A refrigerator door swings through 115 degrees about this part, and the four thin wires of the door's display pass down through it. It hangs in a 10 mm hole in a fixed steel plate, 4 mm thick; the door's plastic bush, of 10.04 mm bore and 10 mm long, begins 2.1 mm below that plate. The wires run in a plastic sleeve 6.4 mm outside and 21.5 mm long, which has to stand out at both ends of the part; the door pulls sideways on the bush with up to 120 N, is opened 50 times a working day for ten years, and 3,000 refrigerators are built a year with one each.

Wires that cross a hinge are bent least when they run along its axis, so the pin is a tube. It is turned from mild steel bar and drilled through at 6.5 mm for the 6.4 mm sleeve.

The outside is 9.9 mm: the bush turns freely on it, and it fits the plate's hole. With 120 N at the middle of the bush, 7.1 mm below the plate, bending stress is 120 x 7.1 / 78 mm³ = 11 MPa, and the pressure on the plastic is 120 / (9.9 x 10) = 1.2 MPa.

A head 14 mm across and 1.5 mm thick rests on the plate, so the pin cannot drop through, and gives a rim to weld. Its 14 mm below the plate pass right through the bush. The whole is 19.5 mm long, so the sleeve stands out 1 mm at each end. A 0.5 mm chamfer guides the tip into the bush.

The part in FreeCAD (millimetres):

```python
"""Top pin. Hollow: the display's wires pass along the hinge's axis."""

import FreeCAD as App
import Part
from FreeCAD import Vector

PLATE = 4
PIN_D = 9.9
TOP_PIN, TOP_PIN_BORE = [(4.45, -14), (PIN_D / 2, -13.5), (PIN_D / 2, PLATE), (7, PLATE), (7, PLATE + 1.5)], 6.5  # corners (r, z), listed from the tip up; z = 0 is the underside of the steel plate


def turned(*corners):
    """The outline (r, z), turned about z."""
    points = [Vector(r, 0, z) for r, z in corners]
    face = Part.Face(Part.makePolygon(points + points[:1]))
    return face.revolve(Vector(0, 0, 0), Vector(0, 0, 1), 360)


result = turned((TOP_PIN_BORE / 2, TOP_PIN[0][1]), *TOP_PIN, (TOP_PIN_BORE / 2, TOP_PIN[-1][1]))
Part.show(result)
```
